This is the hot top of a laboratory stirrer: it heats vessels while a magnet spins beneath it. Heights count up from its underside, angles from +x about its axis.

- Top: flat, without a rim, for Ø145 baths. Load 245 N, at up to 300 °C, with spills.
- Heater, 600 W: a Ø6 tube in a 320° turn of 54 mm mean radius. Its ends turn down over 6 mm of height and leave at (±12.8, 52.8). Ø4 pins run down from the turn at 225° and 340°.
- Supports: three M4 studs, 6.5 long, at radius 47 and 30°, 150° and 270°.
- Two M4 sensors, 6.5 long, at radius 44 and 180° and 205°.
- Rotor on the axis: a Ø46 disc reaching 1.5 up and a Ø8 screw head reaching 5.1, both needing 2 mm of clearance. The magnet's top, at 1, must lie within 12 mm of the vessel.
- 8,000 a year.

The heater needs close contact all round and the magnet needs thin metal above it, so I cast A356 aluminium round the tube in a gravity die. Face and rim are then turned, and a black ceramic coat is sprayed on against spills.

The plate is 12 mm thick, with the tube at mid-height and 3 mm of metal on either side. The magnet is then 11 mm from the vessel.

A pocket Ø63 and 8 deep clears the screw head by 2.9 mm. Its wall tapers by 0.5 mm to leave the die, and its floor corner has a 2 mm radius. The 4 mm left in the centre is strong enough: with 245 N spread over the pocket's floor, bending gives about 0.75 × 0.081 × 31² / 4² = 3.6 MPa.

The five M4 holes are drilled 9.5 deep and tapped 8, which takes the 6.5 mm studs and leaves 2.5 mm under the face. The top edge has a 0.6 mm chamfer.

CAD program (CadQuery, mm):

```python
"""Plate. Its underside, the brief's zero height, lies at z = 82 here."""

from math import cos, radians, sin
import cadquery as cq

PLATE_D, PLATE_TOP, PLATE_Z, PLATE_EDGE = 145, 94, 82, 0.6
POCKET_D, POCKET_DEPTH = 63, 8  # room for the magnet
HEATER_D, HEATER_R, HEATER_Z, HEATER_GAP, HEATER_END = 6, 54, 88, 20, 48
EARTH_PIN_D, EARTH_PIN_ANGLE, CHAPLET_ANGLE = 4, 340, 225
POST_R = 47
SENSOR_R = 44


def polar(r, *angles):
    return [(r * cos(radians(a)), r * sin(radians(a))) for a in angles]


POSTS, SENSORS = polar(POST_R, 270, 30, 150), polar(SENSOR_R, 180, 205)
BEND, GAP = HEATER_Z - PLATE_Z, radians(HEATER_GAP)
LEGS = [(s * (HEATER_R * sin(GAP) - BEND * cos(GAP)), HEATER_R * cos(GAP) + BEND * sin(GAP)) for s in (1, -1)]
EARTH_PIN = polar(HEATER_R, EARTH_PIN_ANGLE)[0]
PLATE_HOLES = [(3.3, 9.5), (4, 8)]


def make_heater():
    """Tubular heater: one turn, both cold ends bent down. An earth pin and a chaplet are welded to the sheath."""
    x, y = polar(HEATER_R, 90 - HEATER_GAP)[0]
    start, end = cq.Vector(x, y, HEATER_Z), cq.Vector(-x, y, HEATER_Z)
    feet = [cq.Vector(*leg, HEATER_END) for leg in LEGS]
    bends = [cq.Vector(*leg, PLATE_Z) for leg in LEGS]

    knee = cq.Edge.makeTangentArc(bends[0], cq.Vector(0, 0, 1), start)
    ring = cq.Edge.makeTangentArc(start, knee.tangentAt(1), end)
    path = cq.Wire.assembleEdges([
        cq.Edge.makeLine(feet[0], bends[0]),
        knee,
        ring,
        cq.Edge.makeTangentArc(end, ring.tangentAt(1), bends[1]),
        cq.Edge.makeLine(bends[1], feet[1]),
    ])
    heater = (
        cq.Workplane("XY", origin=feet[0].toTuple())
        .circle(HEATER_D / 2)
        .sweep(path, transition="transformed")
    )
    for at, z in ((EARTH_PIN, HEATER_END), (polar(HEATER_R, CHAPLET_ANGLE)[0], PLATE_Z)):
        pin = cq.Workplane("XY", origin=(*at, z)).circle(EARTH_PIN_D / 2).extrude(HEATER_Z - z)
        heater = heater.union(pin)
    return heater


def plate_body():
    """The plate as turned."""
    r, floor = PLATE_D / 2, PLATE_Z + POCKET_DEPTH
    return (
        cq.Workplane("XZ")
        .polyline([
            (0, PLATE_TOP),
            (0, floor),
            (POCKET_D / 2 - 0.5, floor),
            (POCKET_D / 2, PLATE_Z),
            (r - PLATE_EDGE, PLATE_Z),
            (r, PLATE_Z + PLATE_EDGE),
            (r, PLATE_TOP - PLATE_EDGE),
            (r - PLATE_EDGE, PLATE_TOP),
        ])
        .close()
        .revolve(360, (0, 0, 0), (0, 1, 0))
        .edges(cq.selectors.NearestToPointSelector((0, 0, floor)))
        .fillet(2)
    )


result = plate_body().cut(make_heater())

for d, depth in PLATE_HOLES:
    holes = (
        cq.Workplane("XY", origin=(0, 0, PLATE_Z))
        .pushPoints(POSTS + SENSORS)
        .circle(d / 2)
        .extrude(depth)
    )
    result = result.cut(holes)
```
